Sample from a chromatography column reaches a 13 microlitre flow cell through this tube, at 1 ml a minute of water, methanol or acetonitrile and 8 bar in the cell; sharp peaks must not be smeared on the way. In millimetres from the middle of the cell (x right, y rearward, z up), it starts upright at the cell's port at (0, -5.25, -2.8), goes forward through a seal at z = -12.5, then down a slot 9 wide in the front plate between y = -39 and -68, and out below that plate's edge at z = -40, with the outlet tube 3 below it in the seal and 3.5 behind it in the slot. Its free end takes a 10-32 fitting for 1/16 inch tube near (2, -163, -25), which users pull about by hand without loading the cell, and a year's build takes 600.

The fitting fixes the outside at 1.59 mm, so the bore is the real choice. At 0.19 mm the tube's 427 mm hold about 12 microlitres; at 0.5 mm they would hold 84, several times the cell, and smear the peaks. The price is about 2.2 bar of pressure drop with water at 1 ml a minute. That falls ahead of the cell, so the cell doesn't feel it.

Drawn 316 tube stands the solvents and bends cold. Inside the plate the bends have a radius of 4 mm, which turns the tube down within the slot and leaves 1.7 mm to the slot's front wall.

In front of the plate the tube makes one open loop with 32 mm bends. When somebody moves the fitting, the loop flexes and little force reaches the port. The last 36 mm are straight, so nut and ferrule slide on and seat squarely.

The model, in CadQuery:

```python
"""Inlet capillary."""

import math

import cadquery as cq

CELL_L = 11
CELL_H = 4
PORT_W = 0.5
SQUEEZED = 0.8
CELL_SEAT, PORT_Y = -CELL_H / 2 - SQUEEZED, (CELL_L - PORT_W) / 2
TUBE_Z = (-12.5, -15.5)
TUBE_D = 1.59
INLET_BORE = 0.19
INLET_PATH = [((0, -PORT_Y, CELL_SEAT), 0), ((0, -PORT_Y, TUBE_Z[0]), 4), ((0, -65.5, TUBE_Z[0]), 4), ((0, -65.5, -49), 4), ((2, -100, -49), 10),
              ((4, -118, -30), 10), ((-13, -190, -30), 32), ((-11, -190, 45), 32), ((6, -125, 45), 32), ((7, -125, -4), 12), ((2, -163, -25), 0)]


def rounded_path(corners, radii):
    """Wire through the corners, each inner corner rounded to its radius."""
    points = [cq.Vector(*corner) for corner in corners]
    edges = []
    start = points[0]
    for before, corner, after, r in zip(points, points[1:], points[2:], radii[1:-1]):
        back = (before - corner).normalized()
        ahead = (after - corner).normalized()
        half = back.getAngle(ahead) / 2
        setback = r / math.tan(half)
        arc_start = corner + back * setback
        arc_middle = corner + (back + ahead).normalized() * (r / math.sin(half) - r)
        arc_end = corner + ahead * setback
        edges.append(cq.Edge.makeLine(start, arc_start))
        edges.append(cq.Edge.makeThreePointArc(arc_start, arc_middle, arc_end))
        start = arc_end
    edges.append(cq.Edge.makeLine(start, points[-1]))
    return cq.Wire.assembleEdges(edges)


def bent_rod(path, d, inside=0):
    corners, radii = zip(*path)
    middle = rounded_path(corners, radii)
    direction = cq.Vector(*corners[1]) - cq.Vector(*corners[0])
    section = cq.Workplane(cq.Plane(origin=corners[0], normal=direction)).circle(d / 2)
    if inside:
        section = section.circle(inside / 2)
    return section.sweep(middle, transition="transformed")


tube = bent_rod(INLET_PATH, TUBE_D, INLET_BORE)

result = tube
```
